- Coloured front plate behind an oven's two heat knobs and four pilot lamps.
- Datum: the lower knob's spindle; x to the right, z up (mm).
- It lies on a steel column face that runs from x = -61 to 55 and z = -118 to 203. The face has M3 threads at x = ±36, z = -59 and 187.
- Spindles, 6 diameter, at z = 0 and 93. Each thermostat is held by two M4 screws, 14 above and below its spindle.
- Lamps with 10 mm threads at x = ±23, 50 above each spindle.
- Knobs are 47 across and need a fixed mark to be read against.
- Any metal the cook can touch must be earthed through the column.
- Steam, grease, daily wiping; no real load.
- 2,000 a year.

The plate carries colour and hole pattern, while the column behind it gives the stiffness. 1 mm 5052 aluminium is enough: it doesn't rust where the paint gets scratched. It is laser-cut flat, 88 x 264 with 2 mm corners, and fits on the column's face with room on every side.

Only the front is painted blue. The back is masked and stays bare, so it lies metal to metal on the earthed column.

The mark for each knob is a 3 mm hole, 29 mm above the spindle and clear of the knob's edge. The bare steel shows through it as a dot that can't wear off.

Spindle holes are 10 mm and lamp holes 10.5. The four corner holes are 3.4 mm for M3 screws.

CAD program (FreeCAD, mm):

```python
"""Control plate, in the oven's coordinates: the lower knob's spindle is at x = 595, z = 147.

The back lies on the column's face at y = 0, and the painted front faces -y.
"""

import FreeCAD as App
import Part
from FreeCAD import Vector

SHEET = 1
CLEAR = 4.5
SMALL_CLEAR = 3.4
DIAL_X, DIAL_Z, DIAL_W, DIAL_H = 595, 211, 88, 264
DIAL_PITCH_X, DIAL_PITCH_Z, LAMP_PITCH, LAMP_RISE = 72, 246, 46, 50
DIAL_SCREWS = [(DIAL_X + i * DIAL_PITCH_X / 2, DIAL_Z + j * DIAL_PITCH_Z / 2) for i in (-1, 1) for j in (-1, 1)]
KNOB_ZS = (240, 147)
INDEX_R = 29
STAT_PITCH = 28
STAT_SCREWS = [(DIAL_X, z + s * STAT_PITCH / 2) for z in KNOB_ZS for s in (-1, 1)]
GREEN, RED = ([(DIAL_X + s * LAMP_PITCH / 2, z + LAMP_RISE) for z in KNOB_ZS] for s in (-1, 1))

plate = Part.makeBox(DIAL_W, SHEET, DIAL_H, Vector(DIAL_X - DIAL_W / 2, -SHEET, DIAL_Z - DIAL_H / 2))
plate = plate.makeFillet(2, [e for e in plate.Edges if e.BoundBox.YLength > SHEET / 2])

holes = [
    Part.makeCylinder(diameter / 2, SHEET + 2, Vector(x, -SHEET - 1, z), Vector(0, 1, 0))
    for points, diameter in (
        ([(DIAL_X, z) for z in KNOB_ZS], 10),
        (GREEN + RED, 10.5),
        (STAT_SCREWS, CLEAR),
        (DIAL_SCREWS, SMALL_CLEAR),
        ([(DIAL_X, z + INDEX_R) for z in KNOB_ZS], 3),  # the dot that each knob is read against
    )
    for x, z in points
]
plate = plate.cut(holes)

result = plate
Part.show(result)
```
